Please design the right-hand main beam of a six-rotor drone; 150 a year. Datum: its centre, y forward, z up, inner face toward the body.

- Decks lie on top and bottom, 50 mm apart. Their M4 screws enter 36 × 50 × 6 mm nut plates inside the beam, each with a 24 mm hole in its middle, on a 26 × 38 mm pattern: at y ±297 on top, y ±238 below.
- 6 mm spring pins pass vertically at y ±289 and ±305.
- Cross pieces bolt to the inner face with M4 at y 216, -216 and -115, z ±13. Each bolt runs in a 7 mm spacer, cut to suit and slipped in from the inner side.
- Two power cables run inside, through 20 mm grommets in the inner face at y ±249 and ±275, z 6.
- Cover rivet nuts, 6 mm, sit in the outer face at y ±262, z -6.

Full thrust bends it with 264 N m at mid-length. It works in spray.

The beam has to be hollow for cables and nut plates, so I use 6063-T6 box section, sawn, drilled in a jig and anodised. No tooling is needed.

The decks fix the height at 50 mm. A width of 40 mm with a 1.5 mm wall leaves 37 mm inside, enough for the 36 mm nut plates. The section modulus is about 3,860 mm³, so 264 N m gives 68 MPa, well below yield.

The length is 650 mm. The upper nut plates end at y ±322, and the rail runs 3 mm past them.

Each cross bolt has a 4.5 mm hole in the outer wall and a 7.3 mm hole in the inner one. The spacer goes in through the larger hole and bears on the inside of the outer wall, so the bolt cannot crush the box. At z -13 the spacers pass 1 mm above the lower nut plates.

The part in build123d (millimetres):

```python
"""Right rail."""

from collections import namedtuple
from build123d import *

UP = (0, 0, 1)
DOWN = (0, 0, -1)
BOTH = (1, -1)
Hole = namedtuple("Hole", "at along d depth thread", defaults=[0])  # thread: the tapped length
G14 = 13.16
G18 = 9.73
TAP_DRILL = {2.5: 2.05, 3: 2.5, 4: 3.3, 5: 4.2, 6: 5, 8: 6.8, G14: 11.8, G18: 8.8}
CLEAR = {2.5: 2.9, 3: 3.4, 4: 4.5, 5: 5.5, 6: 6.6, 8: 8.2, 10: 10.2}
RAIL_W = 40
RAIL_H = 50
RAIL_WALL = 1.5
RAIL_END = 325
FRAME_TOP = RAIL_H / 2
DECK_Y = 226
THICK_SHEET = 2
BULKHEAD_Y, CROSS_MEMBER_Y = DECK_Y + THICK_SHEET, -103
BULKHEAD_BOLT = 12
BULKHEAD_BOLT_Z = 13
CRUSH_TUBE = (7, 1)
NUT_PITCH = (26, 38)
LEG_Y, UPPER_NUT_Y = 238, 297
RAIL_GROMMET_Y, RAIL_GROMMET_Z, POLE_PITCH = 262, 6, 26
POLES = {"VBAT": RAIL_GROMMET_Y - POLE_PITCH / 2, "GND": RAIL_GROMMET_Y + POLE_PITCH / 2}  # y of each pole's terminals and grommets
RAIL_GROMMETS = {1: list(POLES.values()), -1: [RAIL_GROMMET_Y]}  # power runs in the right rail, signals in the left
SENSOR_CABLE_D = 2.8
GROMMETS = {"Small grommet": (12, SENSOR_CABLE_D), "Grommet": (20, 15)}  # hole, bore
SHEAR_PIN_D = 6
RAIL_PINS_Y = (UPPER_NUT_Y - 8, UPPER_NUT_Y + 8)
COVER_SCREW_Y, COVER_SCREW_Z = 262, -6


def drill(holes):
    holes = list(holes)
    pilots = [hole._replace(d=TAP_DRILL[hole.d], thread=0) for hole in holes if 0 < hole.thread < hole.depth]
    add([Solid.make_cylinder(hole.d / 2, hole.thread or hole.depth, Plane(hole.at, z_dir=hole.along)) for hole in holes + pilots], mode=Mode.SUBTRACT)


NUT_SPOTS = [(sx * NUT_PITCH[0] / 2, sy * NUT_PITCH[1] / 2) for sx in BOTH for sy in BOTH]
RAIL_BOLTS_Y = (BULKHEAD_Y - BULKHEAD_BOLT, BULKHEAD_BOLT - BULKHEAD_Y, CROSS_MEMBER_Y - BULKHEAD_BOLT)


def rail_holes(side):
    out = side * RAIL_W / 2
    holes = [Hole((out, y, s * BULKHEAD_BOLT_Z), (-side, 0, 0), CLEAR[4], RAIL_W) for y in RAIL_BOLTS_Y for s in BOTH]
    holes += [Hole((-out, y, s * BULKHEAD_BOLT_Z), (side, 0, 0), CRUSH_TUBE[0] + 0.3, 3) for y in RAIL_BOLTS_Y for s in BOTH]
    for end in BOTH:
        holes += [Hole((x, end * UPPER_NUT_Y + y, FRAME_TOP), DOWN, CLEAR[4], 3) for x, y in NUT_SPOTS]
        holes += [Hole((x, end * LEG_Y + y, -FRAME_TOP), UP, CLEAR[4], 3) for x, y in NUT_SPOTS]
        holes += [Hole((0, end * y, FRAME_TOP), DOWN, SHEAR_PIN_D, RAIL_H) for y in RAIL_PINS_Y]
        holes += [Hole((-out, end * y, RAIL_GROMMET_Z), (side, 0, 0), GROMMETS["Grommet"][0], 3) for y in RAIL_GROMMETS[side]]
        holes += [Hole((out, end * COVER_SCREW_Y, COVER_SCREW_Z), (-side, 0, 0), 6, 3)]
    return holes


side = 1

with BuildPart() as box:
    with BuildSketch(Plane.XZ):
        RectangleRounded(RAIL_W, RAIL_H, 2)
        RectangleRounded(RAIL_W - 2 * RAIL_WALL, RAIL_H - 2 * RAIL_WALL, 0.5, mode=Mode.SUBTRACT)
    extrude(amount=RAIL_END, both=True)
    drill(rail_holes(side))

result = box.part
```
